- Job: clamp a thruster's exchangeable impeller in its rotor tube, and come out again for service.
- Datum: the impeller's end face, heights outward along the duct's axis.
- Impeller rim: 78.54 mm outside, 76 mm inside. The waterway of 76 mm must stay clear.
- Tube: smooth bore of 78.6 mm up to 5.5 mm, a relief of 80.2 mm up to 7.5 mm, an M80 × 1 thread up to 13 mm, then a plain 80 mm bore.
- The impeller pushes outward with up to 350 N, and reverses often.
- Tightened to 30 N m, reached only from the outer end through the bore.
- Anodised tube, seawater, 300 a year.

Between the 76 mm waterway and the M80 thread there are only 2 mm of wall, so the part is a plain threaded tube, 13 mm long, that ends level with the tube's thread.

Its first 6 mm are a pilot of 78.4 mm, which enters the smooth bore and presses on the rim. The thread follows, with at least four turns engaged. 30 N m gives about 30 / (0.2 × 0.08) = 1,900 N of clamp, far above 350 N. On the pilot's 1.2 mm wall that is 6 to 7 MPa. So short a joint stretches only a few micrometres and can lose clamp as its faces settle, and the thrust reverses often. The thread is therefore also secured with a removable, low-strength thread locker, renewed each time the ring is refitted. It goes on in two drops, each wetting about 10 mm of the thread's circumference, over an activator, as anodised aluminium hardly cures it. At some 5 MPa in shear the two add about 16 N m to the torque that frees the ring. All round the thread it would be about 200 N m, and the shallow slots would tear first.

Four slots, 5 mm wide and 1.5 mm deep, run right across the outer face, so a tube key can turn it from inside the bore.

The ring is turned from 6061-T6 tube, slotted and anodised like its mate, so the two metals don't form a cell in seawater. The thread is cut slack to leave room for both coats. The waterway's outer edge is tapered over 1.8 mm.

The model, in CadQuery:

```python
"""Lock ring. From the impeller's face: a pilot, the thread, and slots for a tube key."""

import cadquery as cq

THROAT_D = 76
IMPELLER_L = 18
IMPELLER_BREAK = 0.3
M80 = 80
THREAD_Z = (16.5, 22)
LOCK_PILOT_D, LOCK_PILOT_L, LOCK_CHAMFER = 78.4, 6, 0.6
LOCK_L = THREAD_Z[1] - IMPELLER_L / 2
LOCK_SLOTS, LOCK_SLOT_W, LOCK_SLOT_H = 4, 5, 1.5


r, pilot, throat = M80 / 2, LOCK_PILOT_D / 2, THROAT_D / 2
ring = (
    cq.Workplane("XZ")
    .polyline([
        (throat, 0),
        (pilot - IMPELLER_BREAK, 0),
        (pilot, IMPELLER_BREAK),
        (pilot, LOCK_PILOT_L),
        (r, LOCK_PILOT_L + r - pilot),
        (r, LOCK_L - LOCK_CHAMFER),
        (r - LOCK_CHAMFER, LOCK_L),
        (throat + LOCK_CHAMFER, LOCK_L),
        (throat, LOCK_L - 3 * LOCK_CHAMFER),
    ])
    .close()
    .revolve(360, (0, 0, 0), (0, 1, 0))
)
slots = (
    cq.Workplane("XY", origin=(0, 0, LOCK_L))
    .polarArray(pilot, 0, 360, LOCK_SLOTS)
    .rect(LOCK_SLOT_W, LOCK_SLOT_W)
    .extrude(-LOCK_SLOT_H)
)

result = ring.cut(slots)
```
